The front wheels of this toy bus turn freely and carry almost nothing, because a skid under the nose bears the weight. The bus steers by swinging its nose sideways across the paper, and the wheels must not hinder that.

- Axle: steel, ø1.5 mm, 35 mm long and knurled near its ends. It turns in the chassis 8.2 mm above the paper, with one wheel fixed on each end.
- Chassis sides: 11.8 mm from the middle of the bus. The wheels also keep the axle centred between them.
- Wheel arch: 9.5 mm radius, centred 7.7 mm above the paper.
- Overall width over both wheels: 46 mm at most.
- Appearance: tyre with block tread, rim and hub cap, all in black.
- Quantity: 400,000 a year.

A soft tyre would grip the paper and fight every sideways swing. The whole wheel is therefore one piece of hard ABS, with tread, rim and hub cap moulded in. That also saves a part and a fitting step.

At ø16.4 mm it just reaches the paper and turns as the bus drives, with 0.8 mm left under the top of the arch. It is 5.8 mm wide, which gives 40 mm over both wheels.

The hub runs inward to 0.3 mm from the chassis side, so the two hubs centre the axle. It takes 5.4 mm of the axle, knurl included, in a blind 1.48 mm bore, hidden behind the cap.

The back is hollow, leaving about 1.2 mm under the tread grooves and in the web. With a flat floor, though, the hollow would leave the tyre's outer side 2.5 mm thick between the rim's dish and the tread, and likely to sink where it shows. The hollow therefore goes 1.3 mm deeper there, in a ring from ø11.2 to ø12.6 mm, which leaves 1.2 mm. The hub cap could sink too, as a dimple of only ø1.5 mm would leave it 2.3 mm thick all around. The dimple is therefore ø3 mm and level with the dish's floor, which leaves 1.2 mm under it and 1.2 to 1.6 mm around it. Two staggered rows of 15 grooves meet at the mould's parting line, and each row draws toward its own side.

The model, in build123d:

```python
"""Front wheel. z runs outward along the axle; z = 0 is the tyre's inner face, 14.2 mm from the middle of the bus."""

import functools
import math
from build123d import *

DRAFT = 1.0  # degrees on moulded walls
RIB_DRAFT = 0.6  # degrees on ribs, bosses and deep walls
WALL = 1.2  # under the tread grooves, in the web and in the tyre's outer side
LEAD_IN = 0.3
FRONT_D, FRONT_WIDTH, FRONT_INSIDE, FRONT_LUGS = 16.4, 5.8, 14.2, 15
TREAD_DEPTH, TREAD_GROOVE, TREAD_STAGGER, TYRE_SHOULDER = 0.6, 1.5, 2.4, 1.1  # the two rows of lugs meet TREAD_STAGGER from the inner face
DISH_D, DISH_DEPTH, HUB_CAP_D, HUB_CAP_SUNK, DIMPLE_D, DIMPLE_DEPTH = 8.8, 1.3, 5.4, 0.2, 3, 1.3  # the dimple ends level with the dish's floor
HUB_D, HUB_INSIDE = 3.6, 12.1
AXLE_PRESS = 1.48
FRONT_AXLE = 35


def drafted(plan, z0, z1, angle=RIB_DRAFT):
    """A plan at z0, raised or sunk to z1; it narrows on the way, or widens if the angle is negative."""
    with BuildPart() as prism:
        with BuildSketch(Plane.XY.offset(z0)):
            add(plan)
        extrude(amount=z1 - z0)
        if angle:
            draft(prism.faces() - prism.faces().filter_by(Axis.Z), Plane((0, 0, z0), z_dir=(0, 0, z1 - z0)), angle)
    return prism.part


def post(x, y, d, z0, z1, angle=RIB_DRAFT, tip=0, mouth=0):
    """A drafted boss, peg or core pin, d across at z0, with a chamfered tip or a flared mouth."""
    way, r = math.copysign(1, z1 - z0), d / 2
    end = r - abs(z1 - z0) * math.tan(math.radians(angle))
    start = [(r + mouth, z0), (r, z0 + way * mouth)] if mouth else [(r, z0)]
    finish = [(end, z1 - way * tip), (end - tip, z1)] if tip else [(end, z1)]
    return Pos(x, y) * turned([(0, z0), *start, *finish, (0, z1)])


def turned(outline, rounds=()):
    """A solid of revolution about z from (r, z) corners; rounds: (corner, radius)."""
    with BuildPart() as solid:
        with BuildSketch(Plane.XZ) as section:
            with BuildLine():
                Polyline(*outline, close=True)
            make_face()
            for corner, radius in rounds:
                fillet(section.vertices().sort_by_distance(corner)[0], radius)
        revolve(axis=Axis.Z)
    return solid.part


def tread(diameter, width, lugs):
    """Two staggered rows of grooves that open toward the shoulders."""
    floor, half = diameter / 2 - TREAD_DEPTH, TREAD_GROOVE / 2
    with BuildSketch() as groove:
        Polygon((floor, -half + 0.15), (floor + 1, -half - 0.1), (floor + 1, half + 0.1), (floor, half - 0.15), align=None)
    rows = [drafted(groove.sketch, TREAD_STAGGER, end, -DRAFT) for end in (width + 0.1, -0.1)]
    return [Rot(0, 0, k * 180 / lugs) * rows[k % 2] for k in range(2 * lugs)]


def axle_socket(z0, z1):
    return post(0, 0, AXLE_PRESS, z0, z1, 0, mouth=LEAD_IN)


@functools.cache
def make_front_wheel():
    r, w, hub = FRONT_D / 2, FRONT_WIDTH, HUB_D / 2
    edge, back, inside = r - w / 2 * math.tan(math.radians(DRAFT)), r - TREAD_DEPTH - WALL, HUB_INSIDE - FRONT_INSIDE
    dish, cap, web = DISH_D / 2, HUB_CAP_D / 2, w - DISH_DEPTH - WALL
    deep = w - WALL  # the hollow's floor in the ring between dish and tread
    with BuildPart() as wheel:
        add(turned([(0, inside), (hub - 0.1, inside), (hub, web), (dish + WALL - 0.1, web), (dish + WALL, deep), (back - 0.1, deep), (back, 0), (edge, 0), (r, TREAD_STAGGER), (edge, w), (dish, w), (dish - 0.2, w - DISH_DEPTH), (cap + 0.2, w - DISH_DEPTH),
                    (cap, w - HUB_CAP_SUNK), (DIMPLE_D / 2, w - HUB_CAP_SUNK), (DIMPLE_D / 2 - 0.2, w - DIMPLE_DEPTH), (0, w - DIMPLE_DEPTH)],
                   [((edge, 0), TYRE_SHOULDER / 2), ((edge, w), TYRE_SHOULDER), ((dish, w), 0.3), ((cap, w - HUB_CAP_SUNK), 0.4)]))
        add(tread(FRONT_D, w, FRONT_LUGS), mode=Mode.SUBTRACT)
        add(axle_socket(inside, FRONT_AXLE / 2 - FRONT_INSIDE), mode=Mode.SUBTRACT)
    return wheel.part


result = make_front_wheel()
```
